Staff operate a cleaning robot from a panel on top of its curved dome. Datum: the centre of the sensor turret; x is rearward, y to the right, in mm. The turret's oval flange, 188 x 264, needs a level seat with M4 screws at (±60, ±88) and a central cable. A touch screen with a 158 x 262 bezel and a 128 x 240 body sits at x 226, 24 lower, tilted 15° to the rear. Controls: a 22 mm stop button at (46, -190), 19 mm buttons at (160, -202) and (222, -200), a 12 mm toggle at (113, 202), a 20 mm steering bush at (248, 203) that may be pulled with 150 N. The dome takes screws at x -114, 38 and 188, y ±258, and at (357, ±172). A lid's edge runs at x -134. Splashes, public use; 300 a year.

One skin has to join a curved dome, a level seat and a tilted one. I vacuum form it in 4 mm ABS: the mould is one-sided and cheap enough for 300 a year. Every point of the surface can be seen from above, so the part lifts straight off.

It is 500 mm long and 540 mm wide, with 110 mm corners at the rear and a nearly square front edge beside the lid. The rim lies half a millimetre over the dome. Inside the rim the surface rises 10 mm, then blends into the two flat seats over more than 40 mm, so the sheet isn't drawn sharply anywhere.

Seen from above, the screen's opening is 142 x 246 mm. Along the 15° slope it is 147 mm long, which leaves a ledge under the bezel for tape, 8 mm wide at the sides and 5.5 mm at the front and rear. Control holes have 0.2 to 0.3 mm of play, and the turret's cable gets 24 mm. All are drilled after forming, where their positions can be held. The steering bush needs pads above and below to spread its pull over the sheet.

The model, in CadQuery:

```python
"""Console. The origin is on the floor under the rear axle; the centre of the turret's seat, the brief's datum, is at (-98, 0, 1184)."""

import math
import cadquery as cq

WIDEST_X, NOSE, TAIL, HALF_WIDTH = -330, 645, 722, 463
SPLIT_Z, DOME_HEIGHT = 660, 508
NOSE_LEAN, TAIL_LEAN = 0.195, 0.05  # share of their length lost at the crown
NOSE_FULL, TAIL_FULL, SIDE_FULL = (7.5, 3.2), (7.5, 4.8), (2.9, 3.7)  # fullness at the split and at the crown; 2 is an ellipse
SIDE_TAPER, CROWN_FULL = 0.001, 2.85
COVER_WALL = 4
CONSOLE_X = (-228, 272)
CONSOLE_HALF = 270
CONSOLE_RISE = 10
CONSOLE_GAP = 0.5
CONSOLE_SCREWS = [(-212, 258), (-60, 258), (90, 258), (259, 172)]
TURRET_X = -98
TURRET_Z = 1184
TURRET_FLANGE = (94, 132)
TURRET_SCREWS = [(sx * 60, sy * 88) for sx in (-1, 1) for sy in (-1, 1)]
WHEEL_BUSH = 20
SCREEN_X, SCREEN_Z, SCREEN_SLOPE, SCREEN_SIZE = 128, 1160, 15, (158, 262)
STOP_AT, BUTTONS_AT, TOGGLE_AT = (-52, -190), [(62, -202), (124, -200)], (15, 202)
HAND_WHEEL_AT = (150, 203)
UP = cq.Vector(0, 0, 1)
SIDES = (-1, 1)


def holes(places, diameter, depth, above=1):
    """Cutters for holes, down from each place (a point and the normal there)."""
    return cq.Compound.makeCompound(
        [cq.Solid.makeCylinder(diameter / 2, depth + above, p - normal * depth, normal) for p, normal in places]
    )


def blend(share):
    share = min(max(share, 0), 1)
    return share**3 * (10 - 15 * share + 6 * share**2)


def outside(x, y, z):
    """Negative inside the dome's skin, positive outside it."""
    t = (z - SPLIT_Z) / DOME_HEIGHT
    reach, ends = (NOSE * (1 - NOSE_LEAN * t), NOSE_FULL) if x < WIDEST_X else (TAIL * (1 - TAIL_LEAN * t), TAIL_FULL)
    along = (abs(x - WIDEST_X) / reach) ** (ends[0] + (ends[1] - ends[0]) * t)
    across = (abs(y) / HALF_WIDTH) ** (SIDE_FULL[0] + (SIDE_FULL[1] - SIDE_FULL[0]) * t + SIDE_TAPER * (x - WIDEST_X))
    return along + across + max(t, 0) ** CROWN_FULL - 1


def gradient(p):
    x, y, z = p
    return [
        (outside(x + 0.05, y, z) - outside(x - 0.05, y, z)) / 0.1,
        (outside(x, y + 0.05, z) - outside(x, y - 0.05, z)) / 0.1,
        (outside(x, y, z + 0.05) - outside(x, y, z - 0.05)) / 0.1,
    ]


def depth_under_skin(p):
    depth = 0
    for _ in range(3):
        g = gradient(p)
        step = outside(*p) / math.hypot(*g)
        p, depth = [c - step * d / math.hypot(*g) for c, d in zip(p, g)], depth - step
    return depth


def skin_point(x, y, wall=0):
    """Where a vertical line meets the dome's skin, wall under it (over it, if negative)."""
    near, far = 800, 1600
    for _ in range(26):
        z = (near + far) / 2
        near, far = (z, far) if outside(x, y, z) < 0 else (near, z)
    for _ in range(4 if wall else 0):
        g = gradient((x, y, z))
        z += (depth_under_skin((x, y, z)) - wall) * math.hypot(*g) / g[2]
    return x, y, z


def on_crown(x, y):
    """The point on the dome's skin and the normal there."""
    p = skin_point(x, y)
    return cq.Vector(*p), cq.Vector(*gradient(p)).normalized()


def out(place, distance):
    p, normal = place
    return p + normal * distance, normal


def patches(points, span):
    """One smooth curve through the points, as edges of span steps each."""
    curve = cq.Edge.makeSpline(points, parameters=list(range(len(points))))._geomAdaptor()
    return [
        cq.Edge.makeSpline(
            points[k:k + span + 1],
            tangents=[cq.Vector(curve.DN(i, 1)) for i in (k, k + span)],
            parameters=list(range(span + 1)),
            scale=False,
        )
        for k in range(0, len(points) - 1, span)
    ]


def slab(rows, down, span):
    """A solid under the smooth surface through rows of points, with flat ends."""
    def flattened(row):
        across = (row[-1] - row[0]).cross(down).normalized()
        return [p - across * (p - row[0]).dot(across) for p in row]

    rows = [flattened(rows[0]), *rows[1:-1], flattened(rows[-1])]
    wires = []
    for row in rows:
        corners = [row[-1], row[-1] + down, row[0] + down, row[0]]
        sides = [cq.Edge.makeLine(a, b) for a, b in zip(corners, corners[1:])]
        wires.append(cq.Wire.assembleEdges(patches(row, span) + sides))
    return cq.Solid.makeLoft(wires)


def steps(a, b, count):
    return [a + (b - a) * k / count for k in range(count + 1)]


def console_height(x, y):
    """The console lies on the dome at its rim, and rises to flat seats for the screen and the turret."""
    z = skin_point(x, y, -CONSOLE_GAP - COVER_WALL)[2]
    z += CONSOLE_RISE * blend((1 - ((abs(x - 15) / 245) ** 3.5 + (abs(y) / 256) ** 3.5) ** (1 / 3.5)) / 0.16)
    beyond = math.hypot(max(abs(x - SCREEN_X) - SCREEN_SIZE[0] / 2, 0), max(abs(y) - SCREEN_SIZE[1] / 2, 0))
    z += (SCREEN_Z - (x - SCREEN_X) * math.tan(math.radians(SCREEN_SLOPE)) - z) * blend(1 - beyond / 48)
    beyond = (math.hypot((x - TURRET_X) / TURRET_FLANGE[0], y / TURRET_FLANGE[1]) - 1) * TURRET_FLANGE[0]
    return z + (TURRET_Z - z) * blend(1 - beyond / 42)


def on_console(x, y):
    """The point on the console's top and the normal there."""
    z = console_height(x, y)
    normal = cq.Vector(z - console_height(x + 0.1, y), z - console_height(x, y + 0.1), 0.1).normalized()
    return cq.Vector(x, y, z), normal


def console_form(places, wall=0):
    return slab([[out(place, -wall)[0] for place in row] for row in places], cq.Vector(0, 0, -260), 4)


def console_holes():
    return {
        4.5: [out(on_crown(x, s * y), COVER_WALL) for x, y in CONSOLE_SCREWS for s in SIDES]
        + [(cq.Vector(TURRET_X + x, y, TURRET_Z), UP) for x, y in TURRET_SCREWS],
        12.2: [on_console(*TOGGLE_AT)],
        19.2: [on_console(*p) for p in BUTTONS_AT],
        WHEEL_BUSH + 0.2: [on_console(*HAND_WHEEL_AT)],
        22.3: [on_console(*STOP_AT)],  # the standard 22 mm control hole
        24: [(cq.Vector(TURRET_X, 0, TURRET_Z), UP)],  # the lidar's lead
    }


def make_console():
    front, rear = CONSOLE_X
    places = [[on_console(x, y) for y in steps(-288, 288, 48)] for x in steps(-242, 286, 44)]
    screen_opening = (
        cq.Workplane("XY", origin=(SCREEN_X, 0, 1080))
        .rect(142, 246)
        .extrude(130)
        .edges("|Z")
        .fillet(8)
    )
    console = (
        cq.Workplane("XY", origin=((front + rear) / 2, 0, 950))
        .rect(rear - front, 2 * CONSOLE_HALF)
        .extrude(260)
        .edges("|Z and <X")
        .fillet(6)
        .edges("|Z and >X")
        .fillet(110)
        .intersect(console_form(places))
        .cut(console_form(places, COVER_WALL))
        .cut(screen_opening)
    )
    for diameter, spots in console_holes().items():
        console = console.cut(holes(spots, diameter, COVER_WALL + 3, 3))
    return console


result = make_console()
```
